One side of a studio camera pedestal's base needs a removable cover that lets the heat of a power supply and a servo drive out. The opening is 262 mm wide between two posts and 172 mm high, with a seat 2 mm behind the outer face, and nothing may stand proud except screw heads. Measured from the middle of the opening's lower edge, M3 threads wait at 125 mm to each side, 13, 86 and 159 mm up, and on the centre line 5 and 167 mm up. Behind the cover the posts reach 16 mm in from each side, and blocks 24 mm wide and 10 mm high stand at the two centre threads.

Mains wiring runs inside, so the cover must not burn or admit a finger. Allow at least 50 cm² of open area. The studio is dry, and we need 150 a year.

The cover has to breathe, keep fingers out and lie flush in a 2 mm seat. Flat 5052 sheet, 2 mm thick, fills that seat exactly and doesn't burn. A laser cuts outline, holes and slots in one go with no tooling, which suits 150 a year. The sheet is then tumbled and painted.

The blank is 261.4 × 171.4 mm, 0.3 mm short of the opening all round. Eight 3.4 mm holes meet the M3 threads.

Thirty upright slots, each 52 × 4 mm, stand in two rows of fifteen. They give 30 × 205 mm² = 61 cm², and 4 mm stops any finger. At 12 mm pitch, 8 mm of metal stays between neighbours. A 12 mm band between the rows keeps those bars short, so the panel doesn't feel slack when pressed. The slots end 86 mm from the centre line and start 28 mm up, clear of the posts and blocks behind.

The cover also needs an earth. It is metal round mains wiring, and the paint under its screw heads can insulate it, so a loose live wire could make it live. So a 4.5 mm hole takes an M4 earth stud, 96 mm left of the centre line as seen from outside and 73 mm up, between slots and post. The stud is a button-head screw put in from outside, with a nut behind. The back stays free of paint round that hole, and the nut clamps the earth lead's ring terminal there. The wiring's designer is asked for that lead: 1.5 mm², long enough to lift the cover off, from the stud to the earth screw in the base's floor.

The model, in build123d:

```python
"""Vent panel. x runs from the opening's centre line; y runs up from the ground, so the opening's lower edge is at y = 31; z runs outward from the seat."""

import math
from collections import namedtuple
from build123d import *

CLEAR = {3: 3.4, 4: 4.5, 5: 5.5, 6: 6.6}
Section = namedtuple("Section", "wide narrow low high web seat lump edge land screw inset")
BASE = Section(147.5, 195, 31, 203, 8, 43, 17, 9, 13, 6, (10, 8))
SHEET = 2
SEAM = 0.3
PANEL_FIRST, PANEL_PITCH, PANEL_EDGE = 130, 140, 5
BASE_SCREW_X, BASE_SCREW_Z = 125, (44, 117, 190)
CLEAT = (24, 12, 10)
STUD_AT = (-96, 104)  # on the side nearer the floor's earth screw


def half_wide(s):
    return (2 * s.narrow - s.wide) / math.sqrt(3)


def panel_rows(s):
    return BASE_SCREW_Z if s == BASE else range(s.high - PANEL_FIRST, s.low, -PANEL_PITCH)


def panel_holes(s, z=0):
    x = BASE_SCREW_X if s == BASE else half_wide(s) - s.edge - PANEL_EDGE
    return [Pos(side * x, row, z) for side in (-1, 1) for row in panel_rows(s)]


def panel_blank(s, span=None):
    low, high = span or (s.low, s.high)
    with BuildSketch() as blank:
        with Locations((0, (low + high) / 2)):
            Rectangle(round(2 * (half_wide(s) - s.edge - SEAM), 1), high - low - 2 * SEAM)
        with Locations(*[at for at in panel_holes(s) if low < at.position.Y < high], *([(0, low + CLEAT[2] / 2), (0, high - CLEAT[2] / 2)] if s == BASE else [])):
            Circle(CLEAR[3] / 2, mode=Mode.SUBTRACT)
    return blank.sketch


with BuildPart() as sheet:
    with BuildSketch():
        add(panel_blank(BASE))
        with Locations((0, 117)), GridLocations(12, 64, 15, 2):
            SlotOverall(52, 4, rotation=90, mode=Mode.SUBTRACT)
        with Locations(STUD_AT):  # earth stud; the back is masked from the paint round it
            Circle(CLEAR[4] / 2, mode=Mode.SUBTRACT)
    extrude(amount=SHEET)

result = sheet.part
```
